- Fixed axle for one belt idler, 800 a year.
- Datum: middle of the head, x to the right. The walls run from 18 to 32 on both sides.
- Bore in the walls: 8 mm H7 from the left outer face as far as x = 22.4, 7.8 mm on to x = 23, then M5 through to the right outer face.
- The idler waits between the walls on two bushes of 8.05 bore. The axle is pushed through them from the left.
- Load: 850 N across the axle, half at each bearing, 13.4 either side of the middle.
- A gantry plate passes close to the left face, so nothing may stand out there.
- It must come out again for service, with a hand key, from the left.

A plain pin would need a clip, and a headed screw would stand out. A shoulder screw without a head does both jobs. It bottoms at x = 23, where its M5 end pulls it tight.

It is turned from bright 303 bar, then ground centreless to 7.98 mm so that it slides in the H7 bores. Each bearing pushes with 425 N, 4.6 mm from its wall. That bends the axle with 1,955 N mm, or 39 MPa.

- The body is 54.5 mm long and ends 0.5 mm inside the left face.
- Behind the shoulder a 1.5 mm cone, from 7.4 mm, finds the bushes and the far bore, and clears the 7.8 mm step at its end.
- A 3.9 mm relief lets the shoulder seat fully. Tightened to 2.5 N m, it carries about 210 MPa of pull, so the torque must not be exceeded.
- A 4 mm hexagon socket in the left end takes the key.

The part in CadQuery (millimetres):

```python
"""Idler axle. A shoulder screw without a head, tightened to 2.5 N m; z = 0 is its shoulder."""

from math import cos, radians, tan
import cadquery as cq

DRILL_ANGLE = 140
LEAD_IN = 0.5
AXLE_D = 8
AXLE_PLAY = 0.02
AXLE_L = 54.5
AXLE_THREAD, AXLE_THREAD_L, AXLE_RELIEF, AXLE_RELIEF_D, AXLE_KEY = 5, 8.5, 1.5, 3.9, 4
AXLE_NOSE = (7.4, 1.5)  # the lead-in behind the shoulder: its small end and its length


def drill_point(d):
    return d / 2 / tan(radians(DRILL_ANGLE / 2))


def drilled(z, d, depth):
    """A drilled hole going up from z, with its drill point."""
    return half_section((0, z), (d, z), (d, z + depth), (0, z + depth + drill_point(d))).revolve(360, (0, 0), (0, 1))


def key_socket(z, key):
    """A hexagon socket as deep as it is wide, in a pilot hole that takes the broach's chips."""
    socket = cq.Workplane("XY", origin=(0, 0, z)).polygon(6, key / cos(radians(30))).extrude(key)
    return socket.union(drilled(z, *key_pilot(key)))


def key_pilot(key):
    return key + 0.1, key + 1


def half_section(*points):
    """Half the section of a round piece about z, as (diameter, z)."""
    return cq.Workplane("XZ").polyline([(d / 2, z) for d, z in points]).close()


size, tip = AXLE_D - AXLE_PLAY, AXLE_THREAD_L
axle = half_section(
    (0, -AXLE_L), (size - 2 * LEAD_IN, -AXLE_L), (size, LEAD_IN - AXLE_L), (size, -AXLE_NOSE[1]), (AXLE_NOSE[0], 0), (AXLE_RELIEF_D, 0), (AXLE_RELIEF_D, AXLE_RELIEF),
    (AXLE_THREAD, AXLE_RELIEF), (AXLE_THREAD, tip - LEAD_IN), (AXLE_THREAD - 2 * LEAD_IN, tip), (0, tip),
).revolve(360, (0, 0), (0, 1))
axle = axle.cut(key_socket(-AXLE_L, AXLE_KEY))

result = axle
```
